- The frame round a robot's face. It joins the head's shell to a dark window and hides both edges.
- Datum: the centre of the head's flat front opening.
- Head shell: 3 mm painted ABS, cut off flat. The cut edge is an ellipse of about 405 x 133 outside. The shell is split level with the datum. Its upper half lifts off together with the frame and the window, so only that half is bonded to the frame.
- Window: a flat dark sheet, 2 mm thick, bonded behind the frame. An ellipse of 362 x 108 must stay visible, also from people standing to the side.
- No fasteners may show, and no sharp edge where children touch it.
- It carries the window and a hand's push.
- 200 a year, with no money for a mould.

Everything this frame meets is flat, so it can be routed from ABS sheet in one set-up, without a tool. ABS also bonds well to the head's shell and takes the same white paint.

The outside is an ellipse of 406 x 134, which follows the shell's outline to within a millimetre. The opening is 368 x 108. That leaves 19 at the sides and 13 at top and bottom, enough to bond the cut edge of the shell's upper half and the window to the back. The lower half gets no adhesive, or the head could not be opened.

I make it 10 thick. A thinner ring of this span would bend easily while it is handled and bonded.

At that depth a straight inner wall would hide part of the window from the side, so the inner edge is bevelled by 7. The bevel alone is not quite enough: from 45 degrees to the side, the 3 mm of straight wall under it still hide 3 mm at the opening's near edge. An opening 362 wide would lose them from what must stay visible, so I make it 3 wider at each side, 368 in all, and the full 362 stays in sight. I ask the window's designer for the same 6: at 378 wide over all, the window keeps 5 mm behind the frame at each side for its bond. The outer edge is rounded by 4, for the children's hands and to lead the eye over from the head. At the top 2 mm of flat remain between bevel and round.

CAD program (build123d, mm):

```python
"""Visor rim."""

from build123d import *

HEAD_ROWS = [(-212, 180, 62, 52), (-181, 205, 67, 67), (-135, 225, 69, 86), (-47, 238, 70, 99), (61, 233, 69, 97), (159, 200, 61, 82), (226, 138, 44, 57), (258, 66, 22, 27), (265, 30, 10, 12), (266, 9, 3, 4)]
VISOR_W = 368  # the 362 that must stay visible, and 3 a side that the straight wall hides from 45 degrees
VISOR_H = 108
RIM_T = 10
RIM_BEVEL = 7
RIM_EDGE = 4
RIM_W, RIM_H = 2 * (HEAD_ROWS[1][1] - 2), 2 * HEAD_ROWS[1][2]

with BuildPart() as rim:
    with BuildSketch():
        Ellipse(RIM_W / 2, RIM_H / 2)
        Ellipse(VISOR_W / 2, VISOR_H / 2, mode=Mode.SUBTRACT)
    extrude(amount=RIM_T)
    chamfer(rim.edges().group_by(Axis.Z)[-1].sort_by(SortBy.LENGTH)[0], RIM_BEVEL)
    fillet(rim.edges().group_by(Axis.Z)[-1].sort_by(SortBy.LENGTH)[-1], RIM_EDGE)

result = rim.part
```
